A servo's output hub turns 90° each way and must then stop dead, even at its full 0.36 N m. This part sticks out of the hub and hits two fixed lugs.

Distances are from the hub's axis, along the part's own centreline. The hub's surface is at 3.25 mm. A radial hole of 1.6 mm runs from there to the axis, in hardened sintered steel that stretches very little. Across the centreline, the gear's face lies 1.5 mm below and a bearing 1.5 mm above.

The lugs are glass-filled nylon and should see no more than 50 MPa. Their flat faces are parallel to the centreline at each end of travel and 1.2 mm to the side of it. They begin 4.9 mm from the axis, and the case wall follows at 6.5 mm.

Damp air, some grease, repeated knocks. 200,000 a year.

Nylon lugs want an area, not a line, so the head is square: 2.4 mm across, with its flats 1.2 mm from the centreline where the lugs are. It reaches 6.15 mm from the axis, 0.35 mm short of the wall, and has 0.3 mm to the gear and to the bearing.

After the 0.3 mm corners and the rounded end, about 1.8 × 1.1 mm bears on a lug. The force there is 0.36 N m / 5.45 mm = 66 N, so the lug sees 33 MPa.

The shank bends at the hub's surface: 66 N × 2.2 mm on a 1.6 mm diameter gives about 360 MPa. Soft wire could take a set under repeated knocks, so I use 23MnB4, quenched and tempered after forming.

A headed pin in this quantity is cold-heading work; the die squares the head. The shank is knurled to a mean 1.61 mm and goes in only 0.01 mm tight, because the hub could crack. It is 2.3 mm long.

The model, in FreeCAD:

```python
"""Stop pin. z runs outward along its centreline from 0 at the hub's surface, 3.25 mm from the hub's axis."""

import FreeCAD as App
import Part
from FreeCAD import Vector

BORE_CHAMFER = 0.15
STOP_D, STOP_L, STOP_HEAD_W, STOP_HEAD_H, STOP_CORNER_R = 1.6, 2.3, 2.4, 2.9, 0.3  # the stop pin stands out of the hub's side; its head is square
STOP_PRESS = 0.01  # light, as hardened sintered steel stretches little

shank = STOP_D + STOP_PRESS  # straight knurl with crests of 1.68, drawn at its mean diameter

head = Part.makeBox(STOP_HEAD_W, STOP_HEAD_W, STOP_HEAD_H, Vector(-STOP_HEAD_W / 2, -STOP_HEAD_W / 2, 0))
corners = [e for e in head.Edges if abs(e.CenterOfMass.z - STOP_HEAD_H / 2) < 1e-3]
head = head.makeFillet(STOP_CORNER_R, corners)
head = head.makeFillet(BORE_CHAMFER, [e for e in head.Edges if e.CenterOfMass.z > STOP_HEAD_H - 1e-3])

pin = Part.makeCylinder(shank / 2, STOP_L, Vector(0, 0, -STOP_L))
pin = pin.makeChamfer(BORE_CHAMFER, [e for e in pin.Edges if e.CenterOfMass.z < -STOP_L + 1e-3])

result = head.fuse(pin).removeSplitter()
Part.show(result)
```
